Please design the rear closure of a small motor joint. It carries the rotor's rear bearing, the brake and a circuit board.

Measure from the housing's rear edge, z into the joint.
- Housing: bore 60, with three countersunk holes for M3 at z = 4.2, at 30°, 150° and 270°. The finished joint must pass a 63 bore.
- Stator: core ends at z = 11.5; its windings, 56.4 across, reach back to z = 7.
- Bearing 6803 (17 x 26 x 5) from z = 1 to 6. It locates the rotor against a 42 N spring.
- Rotor: 36 across down to z = 8.
- Brake, 0.5 N m: seats at z = -1 on three M3 places on a 53 circle at 0°, 120° and 240°. Their standoffs reach 4 mm into your part. The brake's hub, 19.6 across, turns with the shaft and reaches in to the bearing at z = 1.
- Three 1.4 mm motor wires leave at 180°, 25.5 from the axis.

Yearly need: 600.

The bearing seat has to run true to the housing's bore, so both diameters are turned, in 6061-T6.

The shield is a 7.5 mm disc with a thin skirt. The skirt, 57.2 inside, passes the windings by 0.4 a side and reaches the stator's core. The disc stops 0.5 short of the windings. A 62.5 flange, 1 mm thick, closes the housing's end and still passes the 63 bore.

The bearing drops into a 26.02 pocket and is bonded there, since it locates the rotor. A 2 mm lip behind it takes the 42 N spring load.

Three M3 threads run right through the disc for the brake's standoffs. Three more come in from the side: the screws' cones centre in the housing's countersinks and clamp its thin wall onto the shield, so nothing projects. Their mouths are opened to 4.6 so that the heads bear on the housing alone. A 4.5 hole leaves room for an insulating sleeve round the wires.

The model, in CadQuery:

```python
"""End shield 17. The housing's rear edge, the brief's z = 0, lies at z = -61.4 here; z points into the joint in both."""

import math
import cadquery as cq

SLIP = 0.04
EDGE = 0.3
PITCH = {3: 0.5}
POINT = 0.3  # a drill's point, as a share of its diameter
CUP_FACE = -1
LEAD_HOLE = 4.5
SHIELD_FLANGE, SHIELD_SCREW, SHIELD_SCREW_Z, SCREW_SUNK = 1, 8, 5.2, 0.25

gear_d, gear_width, gear_m, cup_length = 60, 6.5, 3, 21.4
stack, motor_length, rim, plate = 10, 19, 1.8, 3
ball_d, ball_width, ball_inner = 26, 5, 19.9
housing_d = 63
board_circle, lead_circle = 53, 51

plate_top = CUP_FACE - cup_length - gear_width
ball_top = plate_top - 3
motor = min(plate_top - plate - gear_m - 0.5 - motor_length / 2, ball_top - ball_width - 3 - stack / 2)
shield_top = motor - motor_length / 2 - 1
rear = shield_top - ball_width - 2

top, floor = motor - stack / 2, shield_top + 0.5
flange_top, ball_seat = rear + SHIELD_FLANGE, rear + 2
thick, wall = floor - rear, (housing_d - gear_d) / 2

spigot_r = (gear_d - SLIP) / 2
flange_r = (housing_d - 0.5) / 2
rim_r = (gear_d - 2 * rim + 0.8) / 2
ball_r = (ball_d + SLIP / 2) / 2
bore_r = math.ceil(ball_inner + 2) / 2

# Half the section of the turned piece. Edges are broken.
shield = (
    cq.Workplane("XZ")
    .polyline([
        (spigot_r - EDGE, top),
        (spigot_r, top - EDGE),
        (spigot_r, flange_top),
        (flange_r - EDGE, flange_top),
        (flange_r, flange_top - EDGE),
        (flange_r, rear + EDGE),
        (flange_r - EDGE, rear),
        (bore_r + EDGE, rear),
        (bore_r, rear + EDGE),
        (bore_r, ball_seat - EDGE),
        (bore_r + EDGE, ball_seat),
        (ball_r, ball_seat),
        (ball_r, floor - EDGE),
        (ball_r + EDGE, floor),
        (rim_r, floor),
        (rim_r, top - EDGE),
        (rim_r + EDGE, top),
    ])
    .close()
    .revolve(360, (0, 0), (0, 1))
)

# Tapped holes for the board, and the hole for the leads
board_holes = (
    cq.Workplane("XY", origin=(0, 0, rear))
    .polarArray(board_circle / 2, 0, 360, 3)
    .circle(3 / 2)
    .extrude(thick)
)
lead_hole = (
    cq.Workplane("XY", origin=(0, 0, rear))
    .center(-lead_circle / 2, 0)
    .circle(LEAD_HOLE / 2)
    .extrude(thick)
)
shield = shield.cut(board_holes).cut(lead_hole)

# The cones of three countersunk screws set the shield without play, and clamp the housing's wall on it.
m, sink = 3, 4.6
drill_d = m - PITCH[m]
thread = SHIELD_SCREW + SCREW_SUNK - wall + 1
depth = thread + 2.5 * PITCH[m]
mouth = gear_d / 2
screw_hole = (
    cq.Workplane("XZ", origin=(0, 0, rear + SHIELD_SCREW_Z))
    .polyline([
        (mouth, 0),
        (mouth, sink / 2),
        (mouth - (sink - m) / 2, m / 2),
        (mouth - thread, m / 2),
        (mouth - thread, drill_d / 2),
        (mouth - depth, drill_d / 2),
        (mouth - depth - POINT * drill_d, 0),
    ])
    .close()
    .revolve(360, (0, 0), (1, 0))
)
for angle in (30, 150, 270):
    shield = shield.cut(screw_hole.rotate((0, 0, 0), (0, 0, 1), angle))

result = shield
```
